- Joins a welding robot's shoulder and elbow; 400 a year.
- Datum: shoulder axis; x forward, y left, z toward the elbow axis at 760.
- Shoulder output: face y 56, pilot 160, nine M12 in threes, 24° apart, on a 120 circle; still case 230 across to y 36, 182 to y 50.
- Elbow output: face y 74, pilot 128, six M10 in pairs, 30° apart, on a 92 circle; case 190 across to y 60, 144 to y 68.
- Both outputs: a 6 mm locating pin on the bolt circle, toward −x, midway between two groups; grease comes through the middle, by bores of 30 and 24.
- Zero gauges: 4 mm pins from the front, level with each axis, at y 46 and 70.
- Turret: to y 8 beside the arm; its hood, 194 below the shoulder axis, to y 174.
- Shoulder buffers, 63 across, strike at (x, z) 98, 214 and −119, 320; elbow buffers, 50 across, near ±95, 670.
- Conduits, 46 across, on y 152, end near z 160 and 568. Fittings at y 138 take M5 at x ±43, z 137 and 591; x ±47, z 330; x ±46, z 180, 364 and 548.
- Stall 3,510 N m, weight included, 15 kN on a buffer; runaway 126 kN.

Weight here loads the shoulder, so the arm is a hollow A356 casting. Sand moulding with one core suits 400 a year.

Near z = 230 the section is about 222 × 123 mm with 11 mm walls, 8 mm on the milled side. As a closed box it sees roughly 9 MPa at stall. The shoulder's buffers are the harder case: they press on a plain wall. Two ribs, 8 mm thick at 36 mm centres, back each of their strike points from inside.

The bolted hub floors are 24 mm thick at the shoulder and 20 mm at the elbow. Recesses of 186 and 148 mm leave 2 mm round the reducers' cases, which turn against the arm. The shank starts at y = 14, clear of the turret by 6 mm.

The conduits reach in to y = 129, behind the fittings' face. Two windows, 66 mm wide, let them sink in. They lie near the middle of the depth, where bending stress is least.

The part in build123d (millimetres):

```python
"""Lower arm."""

import functools
import math
from bisect import bisect
from itertools import accumulate
from typing import NamedTuple
from build123d import *

ARM_LENGTH = 760  # J2 to J3
STOCK = 3  # on the machined faces of castings
DRAFT = 1.5
SLOPE = math.tan(math.radians(DRAFT))


def left(y, x=0, z=0):
    return Plane((x, y, z), x_dir=(1, 0, 0), z_dir=(0, 1, 0))  # (u, v) = (x, -z)


def right(y, x=0, z=0):
    return Plane((x, y, z), x_dir=(1, 0, 0), z_dir=(0, -1, 0))  # (u, v) = (x, z)


def front(x, y=0, z=0):
    return Plane((x, y, z), x_dir=(0, 1, 0), z_dir=(1, 0, 0))  # (u, v) = (y, z)


def polar(r, angle):
    return r * math.cos(math.radians(angle)), r * math.sin(math.radians(angle))


def ring(count, d, start=0):
    """Evenly spaced spots on a circle."""
    return [polar(d / 2, start + k * 360 / count) for k in range(count)]


def groups(count, d, each, step, start=0):
    """Groups of spots on a circle, as between the crankshafts of a cycloidal reducer."""
    return [polar(d / 2, start + k * 360 / count + (i - (each - 1) / 2) * step) for k in range(count) for i in range(each)]


def four(across, high, u=0, v=0):
    return [(u + a * across / 2, v + b * high / 2) for a, b in ((-1, -1), (1, -1), (1, 1), (-1, 1))]


def oblong(across, high, r, u=0, v=0):
    """The corners (u, v, radius) of a rounded rectangle."""
    return [(*p, r) for p in four(across, high, u, v)]


def flipped(points):
    """The same spots or corners as seen from the other side."""
    return [(p[0], -p[1], *p[2:]) for p in reversed(points)]


def outline(corners):
    """A face from corners (u, v) or (u, v, radius)."""
    corners = [c for k, c in enumerate(corners) if math.dist(c[:2], corners[k - 1][:2]) > 1e-6]
    points, ends, edges = [Vector(*c[:2]) for c in corners], [], []
    for k, (p, corner) in enumerate(zip(points, corners)):
        r = corner[2] if len(corner) > 2 else 0
        a, b = (points[k - 1] - p).normalized(), (points[(k + 1) % len(points)] - p).normalized()
        half = math.acos(max(-1, min(1, a.dot(b)))) / 2
        ends.append([p + a * (r / math.tan(half)), p + (a + b).normalized() * (r / math.sin(half) - r), p + b * (r / math.tan(half))] if r else [p])
    for here, following in zip(ends, ends[1:] + ends[:1]):
        if len(here) == 3:
            edges.append(Edge.make_three_point_arc(*here))
        if (following[0] - here[-1]).length > 1e-6:
            edges.append(Edge.make_line(here[-1], following[0]))
    face = Face(Wire(edges))
    return face if face.normal_at().Z > 0 else -face


def spun(profile, at=Plane.XY, arc=360):
    """A body of revolution about the z of that plane, from corners (r, z) or (r, z, radius)."""
    return Solid.revolve(at * (Plane.XZ * outline(profile)), arc, Axis(at.origin, at.z_dir))


def prism(at, corners, height, draft=0, edge=0):
    """An outline drawn up from a plane, with draft and a rounded far edge."""
    with BuildPart() as block:
        extrude(at * outline(corners), height, taper=draft)
        if edge:
            fillet(block.faces().sort_by(Axis(at.origin, at.z_dir))[-1].edges(), edge)
    return block.part


def rod(at, d, low, high):
    return Solid.make_cylinder(d / 2, high - low, at.offset(low))


UPRIGHT = Plane((0, 0, 0), x_dir=(0, 0, 1), z_dir=(0, 1, 0))  # rows (z, x0, x1, y0, y1) of a body that is parted across y


def cross_section(x, y0, y1, z0, z1, n_top, n_low, mid, slope):
    """The outline across x: y0 to y1 wide at the parting mid, z0 to z1 high; n is 2 for an ellipse, 6 for a full section."""
    y, half, edges = (y0 + y1) / 2, (y1 - y0) / 2, []
    for high, power in ((z1 - mid, n_top), (z0 - mid, n_low)):
        lean = min(slope * abs(high), 0.6 * half)
        turns = [k * math.pi / 200 for k in range(201)]
        rise = [abs(math.sin(t)) ** (2 / power) if 0 < k < 200 else 0 for k, t in enumerate(turns)]
        fine = [Vector(x, y + (half - lean * r) * math.copysign(abs(math.cos(t)) ** (2 / power), math.cos(t)), mid + high * r) for t, r in zip(turns, rise)]
        run = [0, *accumulate((b - a).length for a, b in zip(fine, fine[1:]))]
        spots = [(bisect(run, s := run[-1] * k / 12) - 1, s) for k in range(1, 12)]
        points = [fine[0], *(fine[i] + (fine[i + 1] - fine[i]) * ((s - run[i]) / (run[i + 1] - run[i])) for i, s in spots), fine[-1]]
        ways = [Vector(0, -lean, way * high).normalized() * (run[-1] / 12) for way in (1, -1)]
        edges.append(Edge.make_spline(points, ways, parameters=list(range(13)), scale=False))
    return Wire(edges)


def even(rows, count):
    """Rows at even steps, on curves that pass through the given ones and never overshoot them."""
    steps = [b[0] - a[0] for a, b in zip(rows, rows[1:])]
    rates = [[(v - u) / h for u, v in zip(a, b)] for a, b, h in zip(rows, rows[1:], steps)]
    slopes = [rates[0], *([2 * p * q / (p + q) if p * q > 0 else 0 for p, q in zip(a, b)] for a, b in zip(rates, rates[1:])), rates[-1]]
    out = []
    for i in range(count):
        s, k = i * sum(steps) / (count - 1), 0
        while k < len(steps) - 1 and s > steps[k]:
            s, k = s - steps[k], k + 1
        t, h = s / steps[k], steps[k]
        out.append([(1 + 2 * t) * (1 - t) ** 2 * a + t * (1 - t) ** 2 * h * p + t * t * (3 - 2 * t) * b + t * t * (t - 1) * h * q for a, b, p, q in zip(rows[k], rows[k + 1], slopes[k], slopes[k + 1])])
    return out


def sculpted(rows, mid, wall=0, at=Plane.XY, count=14):
    """A smooth body along x through rows (x, y0, y1, z0, z1, n above, n below); with wall, the room inside it."""
    rows = [(x, y0 + wall, y1 - wall, z0 + wall, z1 - wall, *n) for x, y0, y1, z0, z1, *n in rows]
    return Solid.make_loft([at * cross_section(*row, mid, 1.4 * SLOPE) for row in even(rows, count)])


PITCH = {3: 0.5, 4: 0.7, 5: 0.8, 6: 1, 8: 1.25, 10: 1.5, 12: 1.75, 16: 2}  # ISO 261, coarse
CORE = {3: 2.5, 4: 3.3, 5: 4.2, 6: 5, 8: 6.8, 10: 8.5, 12: 10.2, 16: 14}
CLEAR = {3: 3.4, 4: 4.5, 5: 5.5, 6: 6.6, 8: 9, 10: 11, 12: 13.5, 16: 18}  # ISO 273, medium
CENTRE = [(0, 0)]
ZERO_D = 4  # at zero the lower arm is upright, the forearm level and the wrist straight


class Cut(NamedTuple):
    """A machined feature. The tool comes along the plane's z, from rise above the plane to depth below it."""
    kind: str
    name: str
    at: Plane
    spots: list = CENTRE  # hole centres, or the corners of a pocket
    d: float = 0
    depth: float = 0
    rise: float = 0
    lead: float = 0  # lead-in chamfer; a seat that has one is an H7 fit
    thread: float = 0  # length of full thread
    point: float = 0.36  # height of the drill's point over its radius: 140 degrees on the mill; 0.6 is the jig's 118
    spare: float = 1  # drilled beyond the reamer


def faced(name, at):
    return Cut("face", name, at)


def levelled(name, at, d, rise=STOCK + 2):
    return Cut("seat", name, at, d=d, rise=rise)


def bored(name, at, d, depth, lead=0):
    return Cut("seat", name, at, d=d, depth=depth, lead=lead)


def drilled(name, at, spots, d, depth, rise=0):
    return Cut("drill", name, at, spots, d, depth, rise)


def sunk(name, at, spots, d, rise):
    """Counterbores or spot faces down to the plane."""
    return Cut("sink", name, at, spots, d, 0, rise)


def reamed(name, at, spots, d, depth):
    return Cut("ream", name, at, spots, d, depth)


def tapped(name, at, spots, d, thread):
    return Cut("tap", name, at, spots, d, thread + 2.5 * PITCH[d], thread=thread)


def zero_hole(joint, at, depth=5):
    """One of an axis's two mastering holes. At zero one gauge pin enters both (J1, J6), or a gauge with two pins side by side does (J2 to J5)."""
    return reamed(f"{joint} zero hole", at, CENTRE, ZERO_D, depth)._replace(rise=1)


def in_jig(*cuts):
    return [cut._replace(point=0.6, spare=0.5) for cut in cuts]


def swept(cut):
    """The solids that a feature takes away."""
    r, top = cut.d / 2, cut.rise + 0.01 * (cut.depth > 0)
    if cut.kind == "face":
        return [rod(cut.at, 2600, 0, 60)]
    if cut.kind == "pocket":
        return [prism(cut.at.offset(-cut.depth), cut.spots, cut.depth + top)]
    if cut.kind == "tap":
        core = CORE[cut.d] / 2
        side = [(0, -cut.depth - 0.36 * core), (core, -cut.depth), (core, -cut.thread), (r, -cut.thread), (r, top)]
    elif cut.kind == "ream":
        side = [(0, -cut.depth - cut.spare - cut.point * r), (r - 0.1, -cut.depth - cut.spare), (r - 0.1, -cut.depth), (r, -cut.depth), (r, top)]
    elif cut.lead:
        side = [(0, -cut.depth), (r, -cut.depth), (r, -cut.lead), (r + cut.lead + top, top)]
    else:
        side = [(0, -cut.depth - cut.point * r * (cut.kind == "drill")), (r, -cut.depth), (r, top)]
    tool = spun([*side, (0, top)])
    return [Location(cut.at) * Pos(u, v) * tool for u, v in cut.spots]


def machine(cuts):
    """Takes the features off the part that is being built."""
    for cut in cuts:
        add(swept(cut), mode=Mode.SUBTRACT, clean=False)


BARREL_FACE = 6
ARM_PARTING, ARM_SIDE, HUB_FACE = 84, 138, 128
HUB2_R, HUB2_BACK, HUB3_R, HUB3_BACK = 117, 38, 96, 62
SHANK = [(10, -109, 106, 44, 122, 4, 4), (75, -126, 103, 42, 127, 5, 4), (130, -130, 101, 33, 140.5, 7, 4), (230, -124, 98, 15, 141, 8, 4), (420, -115, 95, 14, 141, 8, 4), (540, -109, 93, 18, 141, 8, 4), (605, -105, 92, 38, 140.5, 7, 4), (670, -98, 89, 62, 129, 5, 4), (750, -86, 86, 67, 122, 4, 4)]


def hub(r, back, z, shoulder):
    return spun([(0, back - STOCK), (r - 1.5, back - STOCK), (r, ARM_PARTING), (r - 1, HUB_FACE - 17, 20), (r - shoulder, HUB_FACE, 5), (0, HUB_FACE)], left(0, 0, z))


@functools.cache
def arm_skin():
    with BuildPart() as skin:
        add(sculpted(SHANK, ARM_PARTING, at=UPRIGHT, count=26))
        add(hub(HUB2_R, HUB2_BACK, 0, 14))
        add(hub(HUB3_R, HUB3_BACK, ARM_LENGTH, 10))
    return skin.part


KNUCKLE_FACE = 32


class Cycloidal(NamedTuple):
    ratio: float
    grams: int
    d: float
    pilot: float
    output: float
    flange: tuple
    long: float
    bore: float
    crank_r: float
    input_r: float
    case_holes: list
    case_bolt: int
    carrier_holes: list
    carrier_bolt: int

    @property
    def cranks(self):
        return ring(3, 2 * self.crank_r, 60)

    @property
    def case_pin(self):
        return [(-math.hypot(*self.case_holes[0]), 0)]

    @property
    def carrier_pin(self):
        return [(-math.hypot(*self.carrier_holes[0]), 0)]

    @property
    def head_face(self):
        return self.flange[0] + (self.case_bolt + 1) * (self.bore < 60)


J2_REDUCER = Cycloidal(141, 17400, 230, 182, 160, (20, 50), 66, 30, 44, 11, ring(16, 210, 11.25), 8, groups(3, 120, 3, 24), 12)
J3_REDUCER = Cycloidal(121, 9300, 190, 144, 128, (14, 42), 56, 24, 35, 9, ring(16, 170, 11.25), 8, groups(3, 92, 2, 30), 10)
PIN_D = 6
PIN_SUNK = 8
SQUEEZED = 1.5
J2_OUTPUT = BARREL_FACE + J2_REDUCER.flange[1]
ARM_WALL = 11
LANDINGS = [(98, 214), (-119, 320)]  # (x, z) where the flanks meet the J2 buffers
ARM_RIB, ARM_RIB_DEEP, ARM_RIBS_APART = 8, 60, 36  # two ribs back each of them
J3_OUTPUT = KNUCKLE_FACE + J3_REDUCER.flange[1]
HUB2_BOLT_FACE, HUB3_BOLT_FACE = J2_OUTPUT + 24, J3_OUTPUT + 20
ARM_WINDOWS = [oblong(66, 140, 30, 0, -150), oblong(66, 160, 30, 0, -600)]  # the conduits sink into them
CHANNEL_FROM = 146
CHANNEL_TO = 582
CHANNEL_POSTS = [(x, -z) for x in (-46, 46) for z in (180, 364, 548)]
SADDLES = (CHANNEL_FROM - 9, CHANNEL_TO + 9)
SADDLE_SCREWS = [(-43, 0), (43, 0)]
ARM_CLAMP_Z = 330
ARM_CLAMP_SCREWS = [(-47, 0), (47, 0)]
HUB_PLUG_SEAT = HUB_FACE - 7  # grease that has passed the reducer leaves through the middle of each hub
HUB_O_RING, SPRING_WASHERS = 36, {"J2": (13, 20, 2), "J3": (10.5, 18, 1.6)}  # they spread the carrier bolts' load on the aluminium
HUBS = [(J2_REDUCER, 0, HUB2_R, HUB2_BACK, J2_OUTPUT, HUB2_BOLT_FACE), (J3_REDUCER, ARM_LENGTH, HUB3_R, HUB3_BACK, J3_OUTPUT, HUB3_BOLT_FACE)]


@functools.cache
def arm_pattern():
    """The outside, with the recesses that take the reducers."""
    with BuildPart() as outside:
        add(arm_skin())
        for c, z, _, back, output, _ in HUBS:
            add(spun([(0, back - 20), (c.pilot / 2 + 1, back - 20), (c.pilot / 2 - 1, output - 4 - STOCK, 3), (0, output - 4 - STOCK)], left(0, 0, z)), mode=Mode.SUBTRACT)
    return outside.part


@functools.cache
def arm_room():
    with BuildPart() as room:
        add(sculpted(SHANK, ARM_PARTING, ARM_WALL, UPRIGHT, 26))
        rib = [(y, -ARM_RIB / 2 - SLOPE * abs(y - ARM_PARTING)) for y in (0, ARM_PARTING, ARM_SIDE)]
        add([prism(front(x - ARM_RIB_DEEP, 0, z + side * ARM_RIBS_APART / 2), rib + flipped(rib), 2 * ARM_RIB_DEEP) for x, z in LANDINGS for side in (-1, 1)], mode=Mode.SUBTRACT)
        fillet(room.edges(Select.NEW), ARM_RIB / 2)
        for c, z, r, back, _, face in HUBS:
            add(spun([(0, 0), (r + 12, 0), (r + 12, back + ARM_WALL), (r - 14, back + ARM_WALL + 6), (r - 20, face + 4), (18, face + 4), (18, HUB_FACE), (0, HUB_FACE)], left(0, 0, z)), mode=Mode.SUBTRACT)
        for c, z, r, back, _, face in HUBS:
            add(spun([(14, face + 2, 3), (r - 16, face + 2, 8), (r - 16, HUB_FACE - 9, 10), (14, HUB_FACE - 9, 3)], left(0, 0, z)))
        for window in ARM_WINDOWS:
            add(prism(left(108), window, ARM_SIDE + 6 - 108))
    return room.part


def hub_cuts(joint, c, z, r, back, output, face):
    return [
        levelled(f"{joint} hub face", right(back, 0, z), 2 * r + 8, 12),
        bored(f"room for the {joint} reducer's case", right(back, 0, z), c.pilot + 4, output - 4 - back),
        bored(f"{joint} carrier pilot", right(output - 4, 0, z), c.output, 4, 0.5),
        bored(f"{joint} O-ring recess", right(output, 0, z), HUB_O_RING + 4, SQUEEZED),
        sunk(f"{joint} bolt wells", left(face, 0, z), c.carrier_holes, SPRING_WASHERS[joint][1] + 1, HUB_FACE - face + 1),
        sunk(f"{joint} grease outlet", left(HUB_PLUG_SEAT, 0, z), CENTRE, 19, HUB_FACE - HUB_PLUG_SEAT + 1),
    ]


ARM_CUTS = [faced("cover face", left(ARM_SIDE)), *hub_cuts("J2", *HUBS[0]), *hub_cuts("J3", *HUBS[1])]
ARM_JIG = in_jig(tapped("cover posts", left(ARM_SIDE), CHANNEL_POSTS, 5, 12), tapped("saddle screws", left(ARM_SIDE), [(x, -z) for z in SADDLES for x, _ in SADDLE_SCREWS], 5, 12),
           *(drilled("carrier bolts", right(output, 0, z), c.carrier_holes, CLEAR[c.carrier_bolt], face - output + 1) for c, z, _, _, output, face in HUBS),
           *(reamed(f"{joint} carrier dowel", right(output, 0, z), c.carrier_pin, PIN_D, PIN_SUNK) for joint, (c, z, _, _, output, _) in zip(("J2", "J3"), HUBS)),
           *(zero_hole(joint, front(r - 1, back + 8, z)) for joint, (_, z, r, back, _, _) in zip(("J2", "J3"), HUBS)),
           *(tapped("grease outlet", left(HUB_PLUG_SEAT, 0, z), CENTRE, 10, 13)._replace(depth=HUB_PLUG_SEAT - output) for _, z, _, _, output, _ in HUBS),
           tapped("clamp screws", left(ARM_SIDE, 0, ARM_CLAMP_Z), ARM_CLAMP_SCREWS, 5, 12))

with BuildPart() as arm:
    add(arm_pattern())
    add(arm_room(), mode=Mode.SUBTRACT)
    machine(ARM_CUTS + ARM_JIG)

result = arm.part
```
